- Upright at one front corner of a 10 kV switch cell in a kiosk substation. It carries three screens and closes the cell's side between them. One per kiosk, 120 a year.
- Stands on the steel floor (datum for heights). A steel tie crosses its top at 1680 mm.
- Side screen: its rim seats 660 mm from the rear partition, with 5.5 mm holes at heights 240 and 1440 mm.
- Fixed front screen: seats 900 mm from the partition, with 5.5 mm holes at 139 and 889 mm. All these holes lie 24 mm in from the post's outer face.
- Lift-off screen, about 3 kg: seats on the same 900 mm plane. Its hooks are 2 mm sheet, 46 mm high, 31 mm in from the outer face. They rest at 1127 and 1527 mm and come free after a 20 mm lift. They are bare metal, and earth the screen through the post.
- No opening may pass a 12 mm test finger.
- Dry and indoors.

The post has to hold screens on two planes 240 mm apart and leave no gap between them. A channel does both: its 240 mm web closes the side, and its two 40 mm flanges are the seats.

It is laser-cut and folded from 4 mm mild steel, 1680 mm high, so it needs no tooling of its own at 120 a year. It is welded to floor and tie, and painted with the hook slots masked: their edges must stay bare, or the lift-off screen is not earthed. The 4 mm sheet gives an M5 thread five turns (4 / 0.8), so the screws need no nuts in the hollow.

Each hook slot is 54 mm high. A 46 mm hook raised by 20 mm passes through it and then drops. The slot is 8 mm wide where the hook enters, which still stops a 12 mm finger. At its floor it narrows to 3 mm, so the 2 mm hook comes to rest with 0.5 mm of play a side.

CAD program (build123d, mm):

```python
"""Screen post, drawn upside down: z runs down from its mid-height, 840 mm over the floor.
x runs toward the rear partition, and y inward from the post's outer face."""

import math
from build123d import *

SKIN = 2
PLATE = 3
FLANGE_T = 8
BASE_H = 100
POST_H = 1700
FLOOR = FLANGE_T + BASE_H + PLATE
SCREEN_BOLT_X = 412
SCREEN_BOLTS = 1200
CRANK_T = 15
CRANK_X = 431
ARM_T = 10
ROD_X = CRANK_X + CRANK_T
STAND_X = ROD_X - ARM_T
STAND_W = 240
STAND_D = 40
STAND_T = 4
SCREEN_H = 1680
SHELF_Y = 1130
FRONT_LOW, HOOK_PITCH, HOOK_SLOT, CABLE_SCREWS = SHELF_Y + 5, 400, 8, (250, 1000)
FRONT_W = 812
SCREEN_LIFT = 20
HOOK_NECK = 30
HOOK_PLAY = 0.5
X = Vector(1, 0, 0)
Z = Vector(0, 0, 1)
SIDES = (-1, 1)


def spaced(count, pitch, middle=0):
    return [middle + (k - (count - 1) / 2) * pitch for k in range(count)]


def strip(line, thick, radius=None):
    """The section of a folded strip about its middle line; the inside radius (or a list of them) is one thickness unless given."""
    radii = radius if isinstance(radius, list) else [radius or thick] * len(line)
    points = [Vector(p) for p in line]
    ways = [(b - a).normalized() for a, b in zip(points, points[1:])]
    edges, ends = [], []
    for side in SIDES:
        out = [Vector(-w.Y, w.X) * side * thick / 2 for w in ways]
        last = points[0] + out[0]
        ends.append((last, points[-1] + out[-1]))
        for k, corner in enumerate(points[1:-1]):
            back = (radii[k] + thick / 2) * math.tan(math.radians(ways[k].get_angle(ways[k + 1])) / 2)
            start, end = corner - ways[k] * back + out[k], corner + ways[k + 1] * back + out[k + 1]
            if (start - last).length > 1e-6:
                edges.append(Edge.make_line(last, start))
            edges.append(Edge.make_tangent_arc(start, ways[k], end))
            last = end
        edges.append(Edge.make_line(last, ends[-1][1]))
    return Face(Wire(edges + [Edge.make_line(a, b) for a, b in zip(*ends)]))


def fold(plane, line, thick, width, radius=None):
    """A folded strip whose section lies in the plane, half its width to each side."""
    extrude(plane * strip(line, thick, radius), amount=width / 2, both=True)


def drill(diameter, spots, axis=Z, depth=None):
    with Locations(*[Plane(Vector(spot), z_dir=axis) for spot in spots]):
        Hole(diameter / 2, depth)


def upright_channel(width, depth, thick, height=POST_H, radius=None):
    edge = (width - thick) / 2
    fold(Plane.XY, [(-edge, depth), (-edge, thick / 2), (edge, thick / 2), (edge, depth)], thick, height, radius)


SCREEN_Y, SCREEN_TOP = FLOOR + SCREEN_H / 2, FLOOR + SCREEN_H
FRONT_H = SCREEN_TOP - SCREEN_LIFT - FRONT_LOW
FRONT_Y = FRONT_LOW + FRONT_H / 2
up = -1

front, narrow, wide, high = Plane.YZ.offset(-STAND_W / 2), SKIN / 2 + HOOK_PLAY, HOOK_SLOT / 2, HOOK_NECK + SCREEN_LIFT + STAND_T
half = [(narrow, 0), (wide, up * (wide - narrow)), (wide, up * high)]
with BuildPart() as part:
    upright_channel(STAND_W, STAND_D, STAND_T, SCREEN_H)
    drill(5, [(STAND_W / 2, STAND_X - SCREEN_BOLT_X, z) for z in spaced(2, SCREEN_BOLTS)], X, STAND_T)
    drill(5, [(-STAND_W / 2, STAND_X - SCREEN_BOLT_X, up * (y - SCREEN_Y)) for y in CABLE_SCREWS], X, STAND_T)
    with BuildSketch(front):  # wide where a hook enters, and narrow where it comes to rest
        with Locations(*[(STAND_X - (FRONT_W - SKIN) / 2, up * (y - HOOK_NECK / 2 - SCREEN_Y)) for y in spaced(2, HOOK_PITCH, FRONT_Y)]):
            Polygon(*(half + [(-u, v) for u, v in half[::-1]])[::up], align=None)
    extrude(amount=STAND_T, mode=Mode.SUBTRACT)

result = part.part
```
